Two hollow bumper arms and some leads on top of a toy robot's body need covering, and the arms must be held. Datum: the body's centre on its flat deck, y forward, z up.

- Deck, 1.3 mm thick: pegs 3.4 mm across and 4 high at (±33.6, 21); an upright tab 5.3 × 1.2 × 4.5 at y 39.5; windows 6.4 wide at x ±5.5, from y 17.25 to 19.65.
- Arm ends: arches of radius 5.7 about x ±24.5, z 1.9, ending at y 23.8. Each has a lug 4.6 wide and 1.6 long, up to z 8.7.
- Neck box behind, from y 16.3, with the roofs of its sides at z 10.7.
- A badge 15.4 wide goes on from the front. Its two hooks at z 6.9 have barbs 0.5 outward that catch at y 26.4.
- The head begins at z 13.3 and overhangs the cover's roof. It goes on after the cover and comes off before it.
- A child fits it by hand from above, after the arms, and can take it off again.
- It stays on when the 236 g robot falls 750 mm.
- Yearly need: 100,000.

One piece has to trap both arms and still come off, so it presses straight down and snaps. I mould it in ABS with 1.3 mm walls, open below and behind for the core.

Ears with 3.5 mm holes fit the deck's pegs, and a slotted tongue in front fits the tab. These take sideways knocks, so the hooks only hold it down. The two hooks hang from the roof and are 6 mm wide. With about 10.7 mm of length and 1.4 mm of thickness, bending 0.75 mm strains them 1.5 × 1.4 × 0.75 / 10.7² = 1.4%. Their catching faces slope by 50° from the deck, so that a child's pull frees them. Each hook takes 2300 × 6 × 1.4³ × 0.75 / (4 × 10.7³) = 5.8 N to bend; with ABS on ABS at a friction of 0.5 the two let go at about 27 N, or 34 N at a friction of 0.6. Faces at 30° would need a pull of about 190 N, and from a friction of 0.58 up they would lock. The steeper slope takes 0.95 mm of height, so the barb's widest point is 1.6 mm above the tip. The head is too close above for the cover to clear its 4 mm pegs, so it still stays on in a fall.

The arm sockets are arches with 0.1 mm of room. Above each, a slot 5.0 mm wide drops over the arm's lug and stops it pulling out. The front leans back 37° from upright and carries a raised field for the badge, with windows for its hooks and ribs for the barbs to catch behind. Two low pads sit on the roof.

CAD program (build123d, mm):

```python
"""Chest cover. Here the deck's top is at z 45.7 and the front faces -y; the panel is the badge."""

import math
from build123d import *

WALL = 1.3
DRAFT = 0.7
PLAY = 0.1  # a side, between pieces at rest
BARB = 0.5
SNAP_ROOM = 0.25  # behind a square barb, so that it always clicks in
LEAD_IN = 0.3
DECK = 45.7
TAB_Y = 39.5
TAB_W = 5.3
TAB_T = 1.2
EAR_X, EAR_Y, EAR_D, EAR_PEG_D, EAR_TOP = 33.6, 21, 6.2, 3.5, 49.7
ARM_X = 24.5
ARM_ARCHES = (20.6, 47.6)  # heights of their centres
ARM_R = 5.7
ARM_END = 23.8
ARM_LUG_W = 4.6
ARM_LUG_L = 1.6
CHEST_TOP, CHEST_X, CHEST_BACK = 56.4, 22.6, 16.4
CHEST_FRONT, CHEST_FRONT_X, CHEST_CORNER_Y = 35.4, 13.5, 21.5
CHEST_LIP, CHEST_SLOPE, CHEST_BEVEL = 46.9, 37, 0.4
CHEST_FIELD_X, CHEST_FIELD_H = 8.3, 0.3
SOCKET_R, SOCKET_FRONT, SOCKET_BEVEL = 7.1, 28.6, 0.5
PAD_X, PAD_Y = 12, 20.6
PANEL_W = 15.4
PANEL_UP = 6.7
PANEL_HOOK_Z, PANEL_HOOK_H, PANEL_HOOK_T, PANEL_CATCH_Y = 52.6, 2.6, 1.1, -26.4
CHEST_HOOK_X, CHEST_HOOK_Y, CHEST_HOOK_W, CHEST_HOOK_T, CHEST_BARB = 5.5, 17.3, 6, 1.4, 0.8
SIDES = (-1, 1)
CUT = Mode.SUBTRACT
ACROSS = Plane.YZ  # sketch in y and z, levels along +x
FRONT = Plane.XZ  # sketch in x and z, levels along -y


def sin(degrees):
    return math.sin(math.radians(degrees))


def cos(degrees):
    return math.cos(math.radians(degrees))


def tan(degrees):
    return math.tan(math.radians(degrees))


CHEST_FACE = Plane((0, -CHEST_FRONT + PANEL_UP * sin(CHEST_SLOPE), CHEST_LIP + PANEL_UP * cos(CHEST_SLOPE)), (1, 0, 0), (0, -cos(CHEST_SLOPE), sin(CHEST_SLOPE)))


def outline(*points):
    """A polygon; a third number rounds that corner."""
    with BuildSketch() as sketch:
        turning = sum(a[0] * b[1] - b[0] * a[1] for a, b in zip(points, points[1:] + points[:1]))
        Polygon(*[p[:2] for p in (points if turning > 0 else points[::-1])], align=None)
        for x, y, radius in (p for p in points if len(p) > 2):
            fillet(sketch.vertices().sort_by_distance((x, y, 0))[0], radius)
    return sketch.face()


def rectangle(x0, x1, y0, y1, radius=0):
    with BuildSketch() as sketch:
        with Locations(((x0 + x1) / 2, (y0 + y1) / 2)):
            if radius:
                RectangleRounded(abs(x1 - x0), abs(y1 - y0), radius)
            else:
                Rectangle(abs(x1 - x0), abs(y1 - y0))
    return sketch.face()


def prism(face, start, end, plane=Plane.XY, draft=DRAFT, mode=Mode.ADD):
    """Extrudes a sketch from level start to level end of the plane, narrowing on its way."""
    solid = extrude(face, abs(end - start), dir=(0, 0, 1), mode=Mode.PRIVATE).solid()
    if draft:
        solid = solid.draft(solid.faces().sort_by(Axis.Z)[1:-1], Plane.XY, draft)
    add(plane.offset(start) * (solid if end > start else solid.mirror(Plane.XY)), mode=mode)


def pegs(places, diameter, start, end, plane=Plane.XY, draft=DRAFT, mode=Mode.ADD):
    """Round bosses or holes from level start to level end, narrowing on their way."""
    length = abs(end - start)
    narrow = diameter / 2 - length * tan(draft)
    with Locations(*[plane.location * Location((u, v, start), (0 if end > start else 180, 0, 0)) for u, v in places]):
        if draft:
            Cone(diameter / 2, narrow, length, align=(Align.CENTER, Align.CENTER, Align.MIN), mode=mode)
        else:
            Cylinder(diameter / 2, length, align=(Align.CENTER, Align.CENTER, Align.MIN), mode=mode)


def holes(places, diameter, mouth, end, plane=Plane.XY, lead_in=LEAD_IN):
    """Straight holes from their mouth to level end, with a lead-in."""
    pegs(places, diameter, mouth, end, plane, 0, CUT)
    if lead_in:
        pegs(places, diameter + 2 * lead_in, mouth, mouth + math.copysign(lead_in, end - mouth), plane, 45, CUT)


def arch(x, radius):
    """An arm's arch, on legs that spread down to the deck."""
    z = ARM_ARCHES[1]
    spread = radius + (z - DECK) * tan(2)
    with BuildSketch() as sketch:
        with BuildLine():
            ThreePointArc((x - radius, z), (x, z + radius), (x + radius, z))
            Polyline((x + radius, z), (x + spread, DECK), (x - spread, DECK), (x - radius, z))
        make_face()
    return sketch.face()


def chest_hook_room(x):
    """The notch over a hook's barb, down to the ramp by which it holds and lets go."""
    y, catch = -CHEST_HOOK_Y, DECK - WALL - 0.02
    ramp = catch - CHEST_BARB / tan(40)  # from the pull; at 60 degrees ABS on ABS would lock
    with BuildPart() as room:
        side_view = outline((y + CHEST_BARB, ramp), (y, catch), (y - (CHEST_TOP + 1 - catch) * tan(DRAFT), CHEST_TOP + 1), (y + 5, CHEST_TOP + 1), (y + 5, ramp))
        prism(side_view, x - CHEST_HOOK_W / 2 - PLAY, x + CHEST_HOOK_W / 2 + PLAY, ACROSS, 0)
    return room.part


def panel_window(side, grown=0):
    """Seen from the front: the hole in which one of the panel's hooks bends aside."""
    inner, outer, half = PANEL_W / 2 - PANEL_HOOK_T - BARB - grown, PANEL_W / 2 + 0.12 + grown, PANEL_HOOK_H / 2 + PLAY + grown
    return rectangle(side * inner, side * outer, PANEL_HOOK_Z - half, PANEL_HOOK_Z + half)


def form(inset, back):
    corner = inset * tan(28)
    plan = [(CHEST_FRONT_X - corner, inset - CHEST_FRONT), (CHEST_X - inset, corner / 2 - CHEST_CORNER_Y), (CHEST_X - inset, back)]
    with BuildPart() as body:
        prism(outline(*plan, *[(-x, y) for x, y in plan[::-1]]), DECK, CHEST_TOP - inset, draft=1)
        split(bisect_by=CHEST_FACE.offset(-inset), keep=Keep.BOTTOM)
        if not inset:
            chamfer(body.faces().filter_by(CHEST_FACE).edges().filter_by(lambda edge: abs(edge.center().X) > CHEST_FIELD_X), CHEST_BEVEL)
    return body.part

ears = [(side * EAR_X, -EAR_Y) for side in SIDES]
with BuildPart() as field:
    prism(rectangle(-CHEST_FIELD_X, CHEST_FIELD_X, -CHEST_FRONT - CHEST_FIELD_H, -CHEST_CORNER_Y), DECK, CHEST_TOP)
    split(bisect_by=CHEST_FACE.offset(CHEST_FIELD_H), keep=Keep.BOTTOM)
with BuildPart() as sockets:
    for side in SIDES:
        prism(arch(side * ARM_X, SOCKET_R), CHEST_BACK - 1, SOCKET_FRONT + 1, FRONT, 0)
    prism(rectangle(-EAR_X, EAR_X, -SOCKET_FRONT, -CHEST_BACK), DECK, CHEST_TOP, draft=1, mode=Mode.INTERSECT)
    chamfer(sockets.edges().filter_by(lambda edge: edge.center().Y < 1 - SOCKET_FRONT and edge.center().Z > DECK + PLAY), SOCKET_BEVEL)
with BuildPart() as rooms:
    for side in SIDES:
        prism(arch(side * ARM_X, ARM_R + PLAY), CHEST_BACK, SOCKET_FRONT + 0.5, FRONT, 0)
    prism(rectangle(-EAR_X, EAR_X, -CHEST_FRONT, -CHEST_BACK - WALL), DECK, CHEST_TOP, draft=1, mode=Mode.INTERSECT)
# Two hooks that snap under the deck, and the ribs behind which the panel's catch
with BuildPart() as hooks:
    y, tip = -CHEST_HOOK_Y, DECK - WALL - 2.6
    for x in (-CHEST_HOOK_X, CHEST_HOOK_X):
        prism(rectangle(x - CHEST_HOOK_W / 2, x + CHEST_HOOK_W / 2, y - CHEST_HOOK_T - PLAY, y + 2), CHEST_TOP - WALL / 2, tip)
    side_view = outline((y - 3, CHEST_TOP), (y + CHEST_BARB, CHEST_TOP), (y + CHEST_BARB, tip + 1.6), (y - 0.3, tip), (y - 3, tip))
    prism(side_view, -CHEST_X, CHEST_X, ACROSS, 0, Mode.INTERSECT)
with BuildPart() as catches:
    for side in SIDES:
        prism(rectangle(side * (PANEL_W / 2 + 0.12), side * (PANEL_W / 2 + 1.4), -CHEST_FRONT, PANEL_CATCH_Y - SNAP_ROOM), CHEST_TOP - WALL / 2, PANEL_HOOK_Z - 2)
    add(form(WALL / 2, 0), mode=Mode.INTERSECT)
with BuildPart() as chest:
    add(form(0, -CHEST_BACK))
    add(field.part)
    add(sockets.part)
    pegs(ears, EAR_D, DECK, EAR_TOP)
    prism(rectangle(-TAB_W / 2 - 1.1, TAB_W / 2 + 1.1, -TAB_Y - 2.8, 2 - CHEST_FRONT, 0.6), DECK, DECK + 2.6)
    for side in SIDES:
        x = side * PAD_X
        prism(rectangle(x - 2.9, x + 2.9, -PAD_Y - 3.4, -PAD_Y + 3.4, 0.9), CHEST_TOP, CHEST_TOP + 1.1, draft=20)
        prism(rectangle(x - 1.6, x + 1.6, -PAD_Y - 0.6, -PAD_Y + 2.4, 0.5), CHEST_TOP + 1.1, CHEST_TOP + 1.6, draft=20)
    add(form(WALL, 0), mode=CUT)
    # Rooms for the arms' ends, and slots that trap their lugs
    add(rooms.part, mode=CUT)
    for x in (-ARM_X, ARM_X):
        catch = rectangle(x - ARM_LUG_W / 2 - 2 * PLAY, x + ARM_LUG_W / 2 + 2 * PLAY, -ARM_END - ARM_LUG_L - PLAY, 2 * PLAY - ARM_END)
        prism(catch, CHEST_TOP - 5.6, CHEST_TOP - 1, mode=CUT)
    holes(ears, EAR_PEG_D, DECK, EAR_TOP)
    prism(rectangle(-TAB_W / 2 - PLAY, TAB_W / 2 + PLAY, -TAB_Y - TAB_T / 2 - PLAY, -TAB_Y + TAB_T / 2 + PLAY), DECK, DECK + 3, mode=CUT)
    add([hooks.part, catches.part])
    for side in SIDES:
        add(chest_hook_room(side * CHEST_HOOK_X), mode=CUT)
        prism(panel_window(side), CHEST_FRONT, -PANEL_CATCH_Y, FRONT, 0, CUT)

result = chest.part
```
